A reception robot's left arm is fixed in one pose and needs an inner support for its plastic covers and hand. Measured from the robot's middle plane, its front-to-back centre and the floor, the support starts in a 6 mm steel flange whose mounting face is 120 mm to the left and 1,118 mm up. It runs outward to 208 mm, down to a height of 895 mm, and then forward to 240 mm ahead. The covers grip it at heights 1,035 and 965 mm, and at 60 and 165 mm ahead; between their screw bosses they leave 22 mm of width for it in the upper arm and 30 mm in the forearm. The hand is secured by a 2.9 mm tapping screw from the inner side, 205 mm ahead. A child may hang 100 N on the fingertips, 295 mm ahead. We need 100 a year.

One bent steel tube follows the whole line, with no joint at the elbow to work loose. It is S235, 20 mm in diameter with a 2 mm wall, and welds to the steel flange. The fingertip load bends it most at the elbow: 100 × 295 = 29,500 N mm over a section modulus of 464 mm³ gives 64 MPa, about a quarter of the yield stress.

Both bends have a radius of 40 mm at the centre line, twice the diameter, so one tool makes them and the wall doesn't fold. Straight runs remain where the covers grip. The tube ends 1 mm inside the flange's mounting face, so nothing stands out to keep the flange off its seat. A 2.3 mm hole through the inner wall, 205 mm ahead, is the pilot for the hand's screw, which forms its own thread in the 2 mm of steel.

The part in CadQuery (millimetres):

```python
"""Left arm core."""

import cadquery as cq

PILOT = {2.2: 1.7, 2.9: 2.3}  # pilot hole by tapping screw
SHOULDER_Z = 1118
ELBOW_Z = 895
FLANGE_X = 120
CORE_D, CORE_WALL, CORE_BEND, CORE_X, CORE_END = 20, 2, 40, 208, -240
WRIST_SCREW_Y = -205

CORE_LINE = [(FLANGE_X + 1, 0, SHOULDER_Z), (CORE_X, 0, SHOULDER_Z), (CORE_X, 0, ELBOW_Z), (CORE_X, CORE_END, ELBOW_Z)]


def make_core_path():
    start, shoulder, elbow, end = [cq.Vector(*p) for p in CORE_LINE]
    along_x = cq.Vector(CORE_BEND, 0, 0)
    along_y = cq.Vector(0, CORE_BEND, 0)
    along_z = cq.Vector(0, 0, CORE_BEND)
    return cq.Wire.assembleEdges(
        [
            cq.Edge.makeLine(start, shoulder - along_x),
            cq.Edge.makeTangentArc(shoulder - along_x, cq.Vector(1, 0, 0), shoulder - along_z),
            cq.Edge.makeLine(shoulder - along_z, elbow + along_z),
            cq.Edge.makeTangentArc(elbow + along_z, cq.Vector(0, 0, -1), elbow - along_y),
            cq.Edge.makeLine(elbow - along_y, end),
        ]
    )


def make_left_arm_core():
    core = (
        cq.Workplane("YZ", origin=CORE_LINE[0])
        .circle(CORE_D / 2)
        .circle(CORE_D / 2 - CORE_WALL)
        .sweep(make_core_path())
    )
    wrist_pilot = (
        cq.Workplane("YZ", origin=(CORE_X, WRIST_SCREW_Y, ELBOW_Z))
        .circle(PILOT[2.9] / 2)
        .extrude(-CORE_D)
    )
    return core.cut(wrist_pilot)


result = make_left_arm_core()
```
